In a turbomolecular pump, fixed blades between the spinning rows pass the gas on downward. This part is half of the topmost fixed row. The rotor is one piece, so the row has to enter from the side.

Datum: the pump's axis and the lower clamping face.
- Rotor hub: radius 39 mm. Rotor blades reach radius 95 mm, below height −1 mm and above height 12 mm. They slope at 35° below and 38° above, and turn clockwise seen from above at 36,000 rpm.
- Keep at least 0.8 mm from everything that turns.
- Clamping: between two rings of 192 mm bore, faces 11 mm apart, under about 620 N. The upper ring's skirt, 197 mm bore, surrounds the row.
- High vacuum; baked at 120 °C.
- High flow matters more than compression here.
- 800 halves a year.

The row must be open to gas, stiff, and clear of the rotor by 0.8 mm. I mill each half from 6061-T6 plate, from both faces.

Ten blades stand between two rims 11 mm high. The inner rim starts at radius 40.5 mm, 1.5 mm off the hub, and is 2 mm wide. The outer rim runs from 93.5 to 98.35 mm radius, so 2.35 mm of it lies on the clamping rings, and it enters the skirt with 0.15 mm play a side.

The blades slope against the rotor's. Each follows a helix and rises through the full height over 11° of arc, which gives about 49° at the root and 28° at the tip. They are 1.6 mm thick, measured along the axis.

A 7° gap separates neighbours in plan. At the root that is 5.2 mm, enough for a cutter to pass straight through. The gaps also straddle the joint, so no blade is cut. Each half stops 0.15 mm short of the middle, so the two can't jam.

The inner rim's bore allows for slip. Until the row is clamped, one half can slip inward by the 0.3 mm joint plus the other half's 0.15 mm play, 0.45 mm in all. A rim bored to radius 40 mm would then clear the hub by only 0.55 mm, 0.25 mm short of the need. Radius 40.5 mm leaves 1.05 mm at worst, with 0.25 mm in hand for the rings' own play.

CAD program (FreeCAD, mm):

```python
"""High stator."""

import FreeCAD as App
import Part
from FreeCAD import Vector

HUB_GAP = 1.5  # a half can slip 0.45 towards the hub before it is clamped
HIGH_ROW = (11, 39, 20, 7)
RIM_D, INNER_RIM, SPLIT = 196.7, 2, 0.3
VANE_TIP, VANE_T = 93.5, 1.6  # blades of the milled rows


def blade_span(row):
    """A milled stator blade's root radius, its angle round the axis, and its rise."""
    height, hub, count, slot = row
    return hub + HUB_GAP + INNER_RIM, 360 / count - slot, height - VANE_T


row = HIGH_ROW

height, hub, count, slot = row
root, span, rise = blade_span(row)

helix = Part.makeHelix(rise * 360 / span, rise, root)
helix.translate(Vector(0, 0, VANE_T / 2))
profile = Part.makePolygon([
    Vector(root - 1, 0, 0),
    Vector(VANE_TIP + 1, 0, 0),
    Vector(VANE_TIP + 1, 0, VANE_T),
    Vector(root - 1, 0, VANE_T),
    Vector(root - 1, 0, 0),
])
vane = helix.makePipeShell([profile], True, True)

outer_rim = Part.makeCylinder(RIM_D / 2, height).cut(Part.makeCylinder(VANE_TIP, height))
inner_rim = Part.makeCylinder(root, height).cut(Part.makeCylinder(hub + HUB_GAP, height))
half_space = Part.makeBox(2 * RIM_D, RIM_D, height, Vector(-RIM_D, SPLIT / 2, 0))
rims = outer_rim.fuse(inner_rim).common(half_space)

vanes = [
    vane.rotated(Vector(0, 0, 0), Vector(0, 0, 1), slot / 2 + i * 180 / (count // 2))
    for i in range(count // 2)
]
half = rims.multiFuse(vanes).removeSplitter()

result = half
Part.show(result)
```
